A swivelling microphone arm rubs against its clip, and both are glass-filled nylon. Please design what goes between them, so that the friction stays even over years of use.

It sits on a 6 mm pivot and has to turn with the arm. The arm's face is 11 mm across and has a stop lug beside the pivot that reaches out to 4.9 mm radius and spans 72 degrees; it must pass through your part into the clip. The clip offers a flat ring to rub on, from 5.1 to 6 mm radius. Disc springs press the faces together with 75 N, and the arm swings through 270 degrees. Some sweat gets in. The edge stays visible. We use 20,000 a year.

Nylon rubbing on nylon would wear both sides, so one of them gets a steel face. Type 304 stainless stands the sweat and looks right at the visible edge. A flat part like this is pierced and blanked from strip, 0.3 mm thick.

The outside is 12 mm, the same as the clip's ring, and the bore is 6.1 mm. The arm's face backs the washer only out to 5.5 mm, so the ring carries the load from 5.1 to 5.5 mm and hardly any beyond: 75 N on π(5.5² − 5.1²) = 13 mm² is 5.6 MPa, which nylon still bears when it is turned slowly by hand.

The lug itself turns the washer. A notch, open to the bore, spans 76 degrees and reaches 5.1 mm radius, so the lug passes with 2 degrees to spare on each side. Outside the notch a web of 0.9 mm remains, three times the thickness, which the punch can leave without twisting it. The notch's corners are rounded to 0.3 mm.

The model, in FreeCAD:

```python
"""Thrust washer."""

from math import cos, radians, sin

import FreeCAD as App
import Part
from FreeCAD import Vector

RUNNING = 0.2
COLLAR_R = 6
WASHER_T, WASHER_BORE = 0.3, 6.1  # turns with the arm, so that steel slides on the clip's ring
LUG_R = 4.9
LUG_ANGLE = 72
LUG_AT = 270
NOTCH_CORNER = 0.3
WASHER_NOTCH = [Vector(r * cos(radians(a)), r * sin(radians(a)), 0) for r, k in ((2, -2), *[(LUG_R + RUNNING, k) for k in range(-2, 3)], (2, 2))
                for a in [k * (LUG_ANGLE + 4) / 4 - LUG_AT]]

outline = Part.makePolygon(WASHER_NOTCH + WASHER_NOTCH[:1])
notch = Part.Face(outline).extrude(Vector(0, 0, WASHER_T))
notch = notch.makeFillet(NOTCH_CORNER, [e for e in notch.Edges if e.BoundBox.ZLength > WASHER_T / 2])

washer = Part.makeCylinder(COLLAR_R, WASHER_T)
washer = washer.cut(Part.makeCylinder(WASHER_BORE / 2, WASHER_T))
washer = washer.cut(notch)

result = washer
Part.show(result)
```
